- Lower plate of a palm-sized quadcopter's cage, and the floor on which its battery cell lies.
- Datum: the craft's centre, x to its left, y to the tail.
- Four posts at (±13, ±17), held by M2 x 5 screws from below.
- Four arms of 1.6 mm sheet on the 45 degree diagonals. Their tabs run from 15.5 to 19.2 mm from the centre.
- Two upright 1 mm sheets at y = ±17.2, each with 5.4 mm tabs at x = ±4.6.
- A battery tray, held by 1.7 mm screws at (6, ±11.3).
- Cell 18 mm wide with 1.5 mm edge radii, from x = -21.5 to 13.5. It slides out toward -x.
- A 1.5 mm rubber cord bars its end. Two strands rise at x = -22.25, y = -5.6 and -0.4, and must stay with the plate when unhooked.
- Load: 20 N sideways on any arm, 40 mm from the centre.
- Dry use, frequent crashes. 10,000 a year.

The plate must locate many thin pieces and survive knocks, so I rout it from 1.6 mm glass-epoxy. That leaves 3.4 mm of each M2 screw in its post.

The arm slots are 1.75 mm wide, 0.15 mm over the sheet. The slots for the upright sheets are 1.15 mm, which a 1 mm bit can still cut. Inside corners of the slots and windows have at least the bit's radius.

The plate is 45.4 mm long and narrows to 22.4 mm at the waist. The cell runs well past that, so a horn reaches out under its free end to x = -24.55. Two 1.6 mm keyholes there hold the cord. Their throats are 1.1 mm: the cord slips in when stretched thin and can't fall out when slack.

Windows save mass. The two under the cell stop at y = ±7.5, where its flat underside ends, so its rounded edges don't drop into them. The slot beside each tray screw stops short to leave material round the hole.

The part in FreeCAD (millimetres):

```python
"""Bottom plate. It is the floor of the cell's bay."""

import FreeCAD as App
import Part
from FreeCAD import Vector
from math import sin, sqrt, tan

SHEET = 1.6
POST_X, POST_Y = 13, 17
SCREW_HOLE = 2.2
CORNER_R = 0.55                     # inside corners, a little over the router bit's radius
TAB_PLAY = 0.15                     # over the sheet's measured thickness
NOSE_Y, NOSE_X = 25.2, 9
SHOULDER_X, WAIST_X, WAIST_Y = 16, 11.2, 7.2
TAIL_Y = 20.2
CROSS_SLOT_Y, CROSS_SLOT_L, CROSS_SLOT_W = 12.6, 19, 3.4
WEB = 2.6                           # keeps the points of the two triangular windows off the centre
END_WINDOW_Y = 9.4
APEX = WEB / sqrt(2)
HORN_RIM, KEYHOLE, KEYHOLE_THROAT = 1.5, 1.6, 1.1   # a horn on the bottom plate, whose two keyholes keep the battery band
ROOT_R, TAB_L = 15.5, 3.7           # the arms' tabs: start, from the centre, and length
BULKHEAD_Y = 17.2
BULKHEAD_T = 1
BULKHEAD_TAB_X, BULKHEAD_TAB_W = 4.6, 5.4
CELL_L = 35
CELL_W = 18
CELL_EDGE = 1.5
CELL_X = -4
CELL_END = CELL_X - CELL_L / 2
BAND_D, BAND_Y, BAND_HALF = 1.5, -3, 2.6            # cord, middle, and from there to each strand
BAND_X = CELL_END - BAND_D / 2
TRAY_SCREW_HOLE = 2
TRAY_SCREWS = [(6, side * 11.3) for side in (-1, 1)]
TRAY_BOSS_D = 3.4
SIDES = (1, -1)


def rounded(corners):
    """A flat shape through corners (x, y, radius), as thick as the sheet."""
    bends = []
    for i, (x, y, radius) in enumerate(corners):
        corner = Vector(x, y, 0)
        if not radius:
            bends.append([corner])
            continue
        before = Vector(*corners[i - 1][:2], 0) - corner
        after = Vector(*corners[(i + 1) % len(corners)][:2], 0) - corner
        before.normalize()
        after.normalize()
        bisector = before + after
        bisector.normalize()
        angle = before.getAngle(after) / 2
        setback = radius / tan(angle)
        bends.append([corner + before * setback,
                      corner + bisector * (radius / sin(angle) - radius),
                      corner + after * setback])
    edges = []
    for i, bend in enumerate(bends):
        if len(bend) == 3:
            edges.append(Part.Arc(*bend).toShape())
        edges.append(Part.LineSegment(bend[-1], bends[(i + 1) % len(bends)][0]).toShape())
    return Part.Face(Part.Wire(edges)).extrude(Vector(0, 0, SHEET))


def both_sides(corners):
    """The corners of a right half, followed by those of the left."""
    return [*corners, *((-x, y, radius) for x, y, radius in reversed(corners))]


def hole(x, y, diameter):
    """A round hole's cutter."""
    return Part.makeCylinder(diameter / 2, SHEET, Vector(x, y, 0))


def slot(x, y, length, width):
    """The cutter of a round-ended slot along x, by its middle and overall size."""
    r, end = width / 2, (length - width) / 2
    edges = [
        Part.LineSegment(Vector(x - end, y - r, 0), Vector(x + end, y - r, 0)).toShape(),
        Part.Arc(Vector(x + end, y - r, 0), Vector(x + end + r, y, 0), Vector(x + end, y + r, 0)).toShape(),
        Part.LineSegment(Vector(x + end, y + r, 0), Vector(x - end, y + r, 0)).toShape(),
        Part.Arc(Vector(x - end, y + r, 0), Vector(x - end - r, y, 0), Vector(x - end, y - r, 0)).toShape(),
    ]
    return Part.Face(Part.Wire(edges)).extrude(Vector(0, 0, SHEET))


def plate_outline(window_y=END_WINDOW_Y):
    """The outline, with the posts' screw holes, the slots for the tabs and the end windows."""
    clip = SHOULDER_X - NOSE_X
    flare_y = WAIST_Y + SHOULDER_X - WAIST_X
    reach = window_y - APEX
    outline = rounded(both_sides([(NOSE_X, -NOSE_Y, 3), (SHOULDER_X, clip - NOSE_Y, 4), (SHOULDER_X, -flare_y, 3), (WAIST_X, -WAIST_Y, 4),
                                  (WAIST_X, WAIST_Y, 4), (SHOULDER_X, flare_y, 3), (SHOULDER_X, TAIL_Y, 3.5)]))
    cutters = [hole(i * POST_X, j * POST_Y, SCREW_HOLE) for i in SIDES for j in SIDES]
    middle, half_l, half_w = ROOT_R + TAB_L / 2, (TAB_L + 0.75) / 2, (SHEET + TAB_PLAY) / 2
    tab_slot = rounded([(middle - half_l, -half_w, CORNER_R), (middle + half_l, -half_w, CORNER_R),
                        (middle + half_l, half_w, CORNER_R), (middle - half_l, half_w, CORNER_R)])
    for angle in (45, 135, 225, 315):
        cutters.append(tab_slot.rotated(Vector(0, 0, 0), Vector(0, 0, 1), angle))
    for i in SIDES:
        for j in SIDES:
            cutters.append(slot(i * BULKHEAD_TAB_X, j * BULKHEAD_Y, BULKHEAD_TAB_W + 0.8, BULKHEAD_T + TAB_PLAY))
    for side in SIDES:
        cutters.append(rounded([(0, side * (APEX + 0.8), 1.5), (reach, side * window_y, 0.8), (-reach, side * window_y, 0.8)]))
    return outline.cut(cutters)


def horn():
    """It runs out under the cell's free end."""
    half, tip = BAND_HALF + KEYHOLE / 2 + HORN_RIM, BAND_X - KEYHOLE / 2 - HORN_RIM
    shape = rounded([(-WAIST_X, BAND_Y + half + 2, 0), (-WAIST_X, BAND_Y + half, 1), (tip, BAND_Y + half, 1), (tip, BAND_Y - half, 1),
                     (-WAIST_X - 3, BAND_Y - half, 1), (-WAIST_X - 3, -WAIST_Y - 4, 0), (1 - WAIST_X, -WAIST_Y - 2, 0), (1 - WAIST_X, BAND_Y + half + 2, 0)])
    throat_l = KEYHOLE + 2 * HORN_RIM
    for side in SIDES:
        shape = shape.cut(hole(BAND_X, BAND_Y + side * BAND_HALF, KEYHOLE))
        shape = shape.cut(Part.makeBox(KEYHOLE_THROAT, throat_l, SHEET,
                                       Vector(BAND_X - KEYHOLE_THROAT / 2, BAND_Y + side * half - throat_l / 2, 0)))
    return shape


(screw_x, _), _ = TRAY_SCREWS
slot_end = screw_x - TRAY_BOSS_D
plate = plate_outline(CELL_W / 2 - CELL_EDGE).fuse(horn()).removeSplitter()
cutters = [slot((slot_end - CROSS_SLOT_L / 2) / 2, side * CROSS_SLOT_Y, slot_end + CROSS_SLOT_L / 2, CROSS_SLOT_W) for side in SIDES]
cutters += [hole(x, y, TRAY_SCREW_HOLE) for x, y in TRAY_SCREWS]

result = plate.cut(cutters)
Part.show(result)
```
